This is the upper shell of a steering servo for model cars. It bolts the servo to the chassis and closes the gear room. Heights are from the servo's base, x from its middle.

- Passes a 41 × 20.5 mm chassis opening; seats at 16.3 on four open-ended grommets, 4.3 mm, on 48 × 10.
- Meets the middle housing at 11.1; that part's 38.4 × 17.5 spigot rises 0.7 inside, and its 16.6 mm round tower at x = −10.85 reaches 17.1.
- Four 2 mm thread-forming screws from below on 36.6 × 15.8, tips at 21.25.
- Output at x = 11.7: bearing 10 mm outside, from 22.1 to 24.6, up to 121 N; a 5.9 mm shaft passes out.
- Gear pins end at 24.3: at x = 1.7 in a bush 3 × 2.4, at x = −4.8 in one 2.5 × 1.2. Gears reach 23.2; the first wheel, 9.7 mm across, turns at x = −4.8 from 22.1 to 23.1, beside the longer bush.
- A 2 mm dowel at height 20.2 turns with the output, its tip 7 from the axis. Stop it 96° each side of the +x direction, against 150 N.
- Top below 28. Dust and grease.
- 10,000 a year.

Lugs, bearing seat, pin seats and stops all hang on this shell, so it is one moulding in glass-filled PBT. It parts at the lugs' seating face; the outer walls draft away from there, 1.5° upwards and 0.5° downwards.

Walls are about 1.0 mm at the ends, 1.2 at the sides and 1.1 in the roof. The lugs are 2.1 mm thick, with 1 mm root radii and a rib along the top. The roof is level at 24.4; a pad and a crowned boss rise to 25.4 over motor and output.

The bearing seat is 9.97 mm, so it grips the outer ring, and its shoulder is relieved to touch that ring only. Two blocks under the roof meet the dowel with flat faces, leaned 6° to lie along its side at 96°. They are cored, with a 1.4 mm wall in line with the push, and tie into the side walls. The screws run free up to 16.3, then bite in 1.65 mm pilots for nearly 5 mm.

The part in build123d (millimetres):

```python
"""Top case."""

import math
from collections import namedtuple
from build123d import *

CASE_L, CASE_W, CASE_H = 40.5, 20, 25.4  # fits the 41 x 20.5 opening of a standard servo mount
CORNER_R = 1.3
SEAM_HIGH = 11.1
SEAM_BREAK = 0.1  # chamfer on each rim, which marks the seams
DRAFT, SHOW_DRAFT = 0.5, 1.5
LEAD_IN = 0.3  # chamfer on seats and spigots
FINE_LEAD_IN = 0.1  # the same on gear bores and pins
SLIP = 0.05  # play a side between shells, and between gears on a pin
END_PLAY = 0.15  # of the output gear and of each pin, between the shells
ROOF_Z, SHOULDER_Z = 24.4, 22.8
ROOF_FROM, ROOF_TO = -6, 9  # the level part of the roof
ROOF_BLEND, ROOF_EDGE_R = 20, 0.8
PAD_FROM, PAD_TO, PAD_FLANK = -18, -5.9, 28  # top of the raised pad over the motor
PAD_W, PAD_R = 12, 1
DOME_R, DOME_Z, DOME_FLANK, DOME_FLAT_R = 5.7, 25.1, 40, 3.8  # crowned boss round the output
PIN_BOSS_D, PIN_BOSS_Z = 3.3, 25.2
CREST_R, FOOT_R = 0.2, 0.5  # blends round the tops of pad and pin bosses, and round the output boss's foot
END_WALL, SIDE_WALL, ROOF_WALL = 1, 1.2, 1.1  # top case
INSIDE_R = 0.4  # where walls meet floor, deck and roof
LUG_SPAN, LUG_Z, LUG_T, LUG_ROOT_R = 54.4, 16.3, 2.1, 1
LUG_W, LUG_R = 17.2, 0.8
RIB_SPAN, RIB_H = 51.2, 0.6
RIB_W = 1.2
MOUNT_X, MOUNT_Y, MOUNT_D, MOUNT_GAP = 48, 10, 4.3, 2.6  # standard servo pattern, open-ended for grommets
SCREW_X = 36.6
SCREW_Y = 15.8
SCREW_L = 20
SCREW_CLEAR, SCREW_PILOT, PILOT_Z = 2.2, 1.65, 16.3
SCREW_BOSS_R = 2
RECESS_H = 1.25
PRESS, METAL_PRESS = 0.03, 0.01  # interference on diameter, in resin and between metals
OUTPUT_X, LONG_PIN_X, SHORT_PIN_X = 11.7, 1.7, -4.8
LONG_BORE, SHORT_BORE, PIN_PLAY = 2, 1.5, 0.01  # the two slow gears' bores, and the play that is ground off their pins
SHORT_PIN_D = SHORT_BORE - PIN_PLAY
SHORT_PIN_L = 8.5
Bush = namedtuple("Bush", "bore d length")  # each pin is pressed into a bush at its foot, and slides into one in the roof
LONG_ROOF_BUSH = Bush(LONG_BORE, 3, 2.4)
TOWER_BUSH, SHORT_ROOF_BUSH = Bush(SHORT_PIN_D - METAL_PRESS, 3.5, 1.3), Bush(SHORT_BORE, 2.5, 1.2)
BUSH_NOSE, BUSH_WALL = 0.25, 1  # chamfer on the end that goes in first, and resin round them
TOWER_Z = 17.1
TOWER_T = TOWER_BUSH.length
BEARING_D = 10
BEARING_W = 2.5
RELIEF_D = 8.8
RELIEF_H = 0.15
UPPER_BEARING_Z = 22.1
SPLINE_D = 5.9
STOP_D = 2
STOP_Z = 20.2
STOP_BOX_L, STOP_BOX_WALL, STOP_BOX_Z = 5.4, 1.4, 18.6  # cored block under the roof, one wall in line with the pin's push
STOP_BOX_Y = 5.1  # its inner side, clear of the upper bearing's way in
OVERRUN = 6
MOTOR_Z = TOWER_Z - TOWER_T
PIN_TOP = MOTOR_Z + SHORT_PIN_L
PIN_SEAT_Z = PIN_TOP + END_PLAY
JOURNAL_TOP = UPPER_BEARING_Z + BEARING_W
SCREW_PLACES = [(i * SCREW_X / 2, j * SCREW_Y / 2) for i in (-1, 1) for j in (-1, 1)]
UP = (Align.CENTER, Align.CENTER, Align.MIN)
DOWN = (Align.CENTER, Align.CENTER, Align.MAX)


def slope(degrees):
    return math.tan(math.radians(degrees))


def half_section(*corners, x=0):
    """Half section of a round feature whose axis stands at x, from (radius, z) corners."""
    with BuildSketch(Plane.XZ) as section:
        Polygon(*[(x + r, z) for r, z in corners], align=None)
    return section.sketch


def drafted(plan, height, angle):
    """A plan extruded up (or down, if height is negative), its walls leaning in by angle."""
    blocks = []
    for face in plan.faces():
        with BuildPart() as block:
            extrude(face, amount=height, dir=(0, 0, 1))
            walls = [f for f in block.faces() if f.bounding_box().size.Z > abs(height) / 2]
            draft(walls, Plane.XY.offset(face.center().Z), math.copysign(angle, height))
        blocks += block.solids()
    return blocks


def upright(x):
    return Axis((x, 0, 0), (0, 0, 1))


def corner_blocks(radius):
    """The case's four corners, each rounded about its screw."""
    with BuildSketch() as corners:
        with GridLocations(SCREW_X + 2 * radius, SCREW_Y + 2 * radius, 2, 2):
            RectangleRounded(4 * radius, 4 * radius, radius)
    return corners.sketch


def room(length, width, z, boss_r):
    """Plan of a shell's inside at height z, with a block of radius boss_r round each screw."""
    with BuildSketch(Plane.XY.offset(z)) as plan:
        Rectangle(length, width)
        add(corner_blocks(boss_r), mode=Mode.SUBTRACT)
        fillet([v for v in plan.vertices() if abs(v.X) > length / 2 - 0.01 or abs(v.Y) > width / 2 - 0.01], 0.5)
    return plan.sketch


def case_plan(z):
    with BuildSketch(Plane.XY.offset(z)) as plan:
        RectangleRounded(CASE_L, CASE_W, CORNER_R)
    return plan.sketch


def under_roof(drop):
    """Side view of all that lies drop or more below the roof."""
    end, ridge, eaves = CASE_L / 2, ROOF_Z - drop, SHOULDER_Z - drop
    with BuildSketch(Plane.XZ) as side:
        Polygon((-end - 1, 0), (end + 1, 0), (end + 1, eaves), (ROOF_TO, ridge), (ROOF_FROM, ridge), (-end - 1, eaves), align=None)
        fillet(side.vertices().group_by(Axis.Y)[-1], ROOF_BLEND)
    return side.sketch


def pad_plan(z, inset):
    """Plan of the roof pad's flanks at height z."""
    spread = (CASE_H - z) * slope(PAD_FLANK) - inset
    with BuildSketch(Plane.XY.offset(z)) as plan:
        with Locations(((PAD_FROM + PAD_TO) / 2, 0)):
            RectangleRounded(PAD_TO - PAD_FROM + 2 * spread, PAD_W + 2 * spread, PAD_R + (CASE_H - z) * slope(PAD_FLANK))
    return plan.sketch


def bush_seat(bush, x, mouth, way):
    """Half section of a bush's seat at x, which runs up (way 1) or down (way -1) from its mouth."""
    seat, floor = (bush.d - PRESS) / 2, mouth + way * bush.length
    return half_section((0, mouth), (seat + FINE_LEAD_IN, mouth), (seat, mouth + way * FINE_LEAD_IN), (seat, floor - way * BUSH_NOSE), (seat - BUSH_NOSE, floor), (0, floor), x=x)


def stop_blocks(z):
    """Plan of the two stop blocks at their root z: each has a flat face for the side of the stop pin."""
    wall_y, lean = CASE_W / 2 - SIDE_WALL + 0.1, slope(OVERRUN)
    face_x = OUTPUT_X - (STOP_D / 2 - (z - STOP_Z) * slope(DRAFT)) / math.cos(math.radians(OVERRUN))
    near, far = face_x - STOP_BOX_Y * lean, face_x - wall_y * lean
    back = near - STOP_BOX_L
    with BuildSketch() as plan:
        Polygon((back, STOP_BOX_Y), (near, STOP_BOX_Y), (far, wall_y), (back, wall_y), align=None)
        with Locations((far, wall_y), (back, wall_y)):
            RegularPolygon(0.8, 4)  # gussets into the side wall
        with Locations(((back + far) / 2, STOP_BOX_Y + STOP_BOX_WALL)):
            RectangleRounded(far - back - 2 * STOP_BOX_WALL, wall_y, INSIDE_R, align=(Align.CENTER, Align.MIN), mode=Mode.SUBTRACT)
        mirror(about=Plane.XZ)
    return Plane.XY.offset(z) * plan.sketch


pad_foot = SHOULDER_Z - 0.2
with BuildPart() as hollow:  # the gear room
    add(drafted(room(CASE_L - 2 * END_WALL, CASE_W - 2 * SIDE_WALL, SEAM_HIGH, SCREW_BOSS_R), ROOF_Z - SEAM_HIGH, DRAFT))
    extrude(under_roof(ROOF_WALL), amount=CASE_W, both=True, mode=Mode.INTERSECT)
    fillet([e for e in hollow.edges() if e.bounding_box().min.Z > LUG_Z and e.length < CASE_W - 2 * SIDE_WALL - 1], INSIDE_R)
    add(drafted(pad_plan(pad_foot - ROOF_WALL, 1.5), CASE_H - pad_foot, PAD_FLANK))

with BuildPart() as lugs:
    with BuildSketch(Plane.XY.offset(LUG_Z), mode=Mode.PRIVATE) as plan:
        RectangleRounded(LUG_SPAN, LUG_W, LUG_R)
        with GridLocations(MOUNT_X, MOUNT_Y, 2, 2):
            Circle(MOUNT_D / 2, mode=Mode.SUBTRACT)
        with GridLocations(MOUNT_X + MOUNT_D, MOUNT_Y, 2, 2):
            Rectangle(MOUNT_D, MOUNT_GAP, mode=Mode.SUBTRACT)
    add(drafted(plan.sketch, LUG_T + LUG_ROOT_R, DRAFT))
    add(drafted(plan.sketch, -LUG_ROOT_R, DRAFT))
    with BuildSketch(Plane.XZ) as side:  # the root radii run out into the end walls
        with Locations((0, LUG_Z + LUG_T / 2)):
            Rectangle(LUG_SPAN + 1, LUG_T)
            Rectangle(CASE_L - 0.2, LUG_T + 4 * LUG_ROOT_R)
        fillet([v for v in side.vertices() if abs(v.X) < CASE_L / 2 and abs(v.Y - LUG_Z - LUG_T / 2) < LUG_T / 2 + 0.1], LUG_ROOT_R)
    extrude(amount=CASE_W, both=True, mode=Mode.INTERSECT)

with BuildPart() as pin_boss:
    Cone(PIN_BOSS_D / 2 + 0.6, PIN_BOSS_D / 2, 1.2, align=DOWN)
    fillet(pin_boss.edges().sort_by(Axis.Z)[-1], CREST_R)

with BuildPart() as case:
    # walls, widest at the lugs' seating face, where the mould parts
    add(drafted(case_plan(LUG_Z), CASE_H - LUG_Z, SHOW_DRAFT))
    add(drafted(case_plan(LUG_Z), SEAM_HIGH - LUG_Z, DRAFT))
    extrude(under_roof(0), amount=CASE_W, both=True, mode=Mode.INTERSECT)
    fillet([e for e in case.edges() if e.bounding_box().min.Z > SHOULDER_Z - 0.1 and e.length < CASE_W - 1 and (abs(e.center().Y) > 1 or abs(e.center().X) > CASE_L / 2 - 1)], ROOF_EDGE_R)
    chamfer(case.edges().group_by(Axis.Z)[0], SEAM_BREAK)

    # lugs, each with a rib
    add(lugs.part)
    with BuildSketch(Plane.XY.offset(LUG_Z + LUG_T)):
        Rectangle(RIB_SPAN, RIB_W)
    extrude(amount=RIB_H, taper=5)

    # roof pad, output boss and the two gear pin bosses
    add(drafted(pad_plan(pad_foot, 0), CASE_H - pad_foot, PAD_FLANK))
    fillet(case.edges().group_by(Axis.Z)[-1], CREST_R)
    dome_foot = DOME_R + (DOME_Z - pad_foot) * slope(DOME_FLANK)
    revolve(half_section((0, pad_foot), (dome_foot, pad_foot), (DOME_R, DOME_Z), (DOME_FLAT_R, CASE_H), (0, CASE_H), x=OUTPUT_X), upright(OUTPUT_X))
    fillet([e for e in case.edges().filter_by(GeomType.CIRCLE) if abs(e.radius - DOME_R) < 0.01], 0.8)
    dome_flank = min(case.faces().filter_by(GeomType.CONE), key=lambda f: f.distance_to((OUTPUT_X + DOME_R + 1, 0, ROOF_Z - 0.5)))
    fillet([e for e in dome_flank.edges() if e.bounding_box().max.Z < ROOF_Z + 0.01], FOOT_R)
    with Locations((LONG_PIN_X, 0, PIN_BOSS_Z), (SHORT_PIN_X, 0, PIN_BOSS_Z)):
        add(pin_boss.part)

    add(hollow.part, mode=Mode.SUBTRACT)

    # bearing boss and the two stop blocks
    ring, root_z = BEARING_D / 2 + ROOF_WALL, ROOF_Z - ROOF_WALL + 0.1
    with Locations((OUTPUT_X, 0, UPPER_BEARING_Z)):
        Cone(ring, ring + 0.1, root_z - UPPER_BEARING_Z, align=UP)
    add(drafted(stop_blocks(root_z), STOP_BOX_Z - root_z, DRAFT))
    seat = (BEARING_D - PRESS) / 2
    revolve(half_section((0, UPPER_BEARING_Z), (seat + SLIP, UPPER_BEARING_Z), (seat, UPPER_BEARING_Z + LEAD_IN), (seat, JOURNAL_TOP), (RELIEF_D / 2, JOURNAL_TOP), (RELIEF_D / 2 - LEAD_IN, JOURNAL_TOP + RELIEF_H),
                         (SPLINE_D / 2 + 0.15, JOURNAL_TOP + RELIEF_H), (SPLINE_D / 2 + 0.15, CASE_H), (0, CASE_H), x=OUTPUT_X), upright(OUTPUT_X), mode=Mode.SUBTRACT)

    # bosses and blind seats of the pins' bushes; the long pin's boss is cut back beside the first wheel
    with BuildSketch(Plane.XY.offset(root_z), mode=Mode.PRIVATE) as boss:
        with Locations((LONG_PIN_X, 0)):
            Circle(LONG_ROOF_BUSH.d / 2 + BUSH_WALL)
        with Locations((LONG_PIN_X - LONG_ROOF_BUSH.d / 4, 0)):
            Rectangle(CASE_W, CASE_W, align=(Align.MAX, Align.CENTER), mode=Mode.SUBTRACT)
    add(drafted(boss.sketch, PIN_SEAT_Z - LONG_ROOF_BUSH.length - root_z, SHOW_DRAFT))
    with Locations((SHORT_PIN_X, 0, PIN_SEAT_Z - SHORT_ROOF_BUSH.length)):
        Cone(SHORT_ROOF_BUSH.d / 2 + BUSH_WALL, SHORT_ROOF_BUSH.d / 2 + BUSH_WALL + SLIP, SHORT_ROOF_BUSH.length - FINE_LEAD_IN, align=UP)
    for bush, x in ((LONG_ROOF_BUSH, LONG_PIN_X), (SHORT_ROOF_BUSH, SHORT_PIN_X)):
        revolve(bush_seat(bush, x, PIN_SEAT_Z - bush.length, 1), upright(x), mode=Mode.SUBTRACT)

    # screw holes: clearance, a lead-in, then the pilot
    with Locations(*[(x, y, SEAM_HIGH) for x, y in SCREW_PLACES]):
        Cone(SCREW_CLEAR / 2 + 0.05, SCREW_CLEAR / 2, PILOT_Z - LEAD_IN - SEAM_HIGH, align=UP, mode=Mode.SUBTRACT)
    with Locations(*[(x, y, PILOT_Z) for x, y in SCREW_PLACES]):
        Cone(SCREW_CLEAR / 2, SCREW_PILOT / 2, LEAD_IN, align=DOWN, mode=Mode.SUBTRACT)
        Cylinder(SCREW_PILOT / 2, RECESS_H + SCREW_L + 0.6 - PILOT_Z, align=UP, mode=Mode.SUBTRACT)

result = case.part
```
